A 1.9 kg cylindrical battery, 76 mm across and 220 long, slides into a dry tube of 83 mm bore, and at each end something must centre it, stop it from shifting and give the fingers a hold to draw it out. From the battery's end face the tube's closing plug is 26 mm away; thick leads coil in that gap within a 60 mm circle on their way out, from plugs on the end face that reach out to a 62 mm circle, and on one side a sensor's thin lead comes over the battery's edge from a band that starts 22 mm back along its side. Two go into each vehicle, 300 a year.

The piece is a sleeve with a hollow rim. It grips 20 mm of the battery, to which it is bonded, and stands 25.6 mm beyond its end. That leaves 0.4 mm to the plug, so the battery can hardly shift. Outside it is 82.2 mm across, 0.4 mm clear of the bore all round, with tapered ends that help it in.

A 64 mm opening clears the leads' plugs by 1 mm all round and lets the coiled leads through. Behind the outer rim the hollow widens to 76.2 mm, so fingers hook about 6 mm behind a 3 mm lip.

That hollow is an undercut, closed in at both ends, which a simple mould could not release. Printing in nylon powder makes it in one piece without supports, and PA12 is tough and does not conduct.

A slit 2.5 mm wide runs from the open end to 9 mm past the battery's face. The sensor's lead lies in it and is not pinched against the tube.

The model, in FreeCAD:

```python
"""Battery cup. Bonded to the battery, whose end is at z = 0. It keeps room for the leads, and fingers hook behind its rim to draw the battery out."""

import FreeCAD as App
import Part
from FreeCAD import Vector

LEAD_IN = 0.5
GLUE_GAP = 0.15
LOWER_L = 320
LOWER_BORE = 83
PLUG_L = 24
PACK_D, PACK_L, CUP_L, CUP_BORE, CUP_WALL, CUP_PLAY, CUP_LEAD = 76, 220, 20, 64, 3, 0.4, (3, 1)
BAND_SLIT = (2.5, 9)

(long, deep), outside, seat = CUP_LEAD, LOWER_BORE / 2 - CUP_PLAY, PACK_D / 2 + 2 * GLUE_GAP
rim = (LOWER_L - 2 * PLUG_L - PACK_L) / 2 - CUP_PLAY

profile = [
    (seat + LEAD_IN, -CUP_L),
    (outside - deep, -CUP_L),
    (outside, long - CUP_L),
    (outside, rim - long),
    (outside - deep, rim),
    (CUP_BORE / 2, rim),
    (CUP_BORE / 2, rim - CUP_WALL),
    (outside - CUP_WALL, rim - CUP_WALL),
    (outside - CUP_WALL, CUP_WALL),
    (CUP_BORE / 2, CUP_WALL),
    (CUP_BORE / 2, 0),
    (seat, 0),
    (seat, LEAD_IN - CUP_L),
]
points = [Vector(x, 0, z) for x, z in profile]
cup = Part.Face(Part.makePolygon(points + points[:1])).revolve(Vector(0, 0, 0), Vector(0, 0, 1), 360)

# for the leak band's lead
slit = Part.makeBox(
    BAND_SLIT[0], 4 * CUP_WALL, CUP_L + BAND_SLIT[1],
    Vector(-BAND_SLIT[0] / 2, outside - 2 * CUP_WALL, -CUP_L),
)
cup = cup.cut(slit)

result = cup
Part.show(result)
```
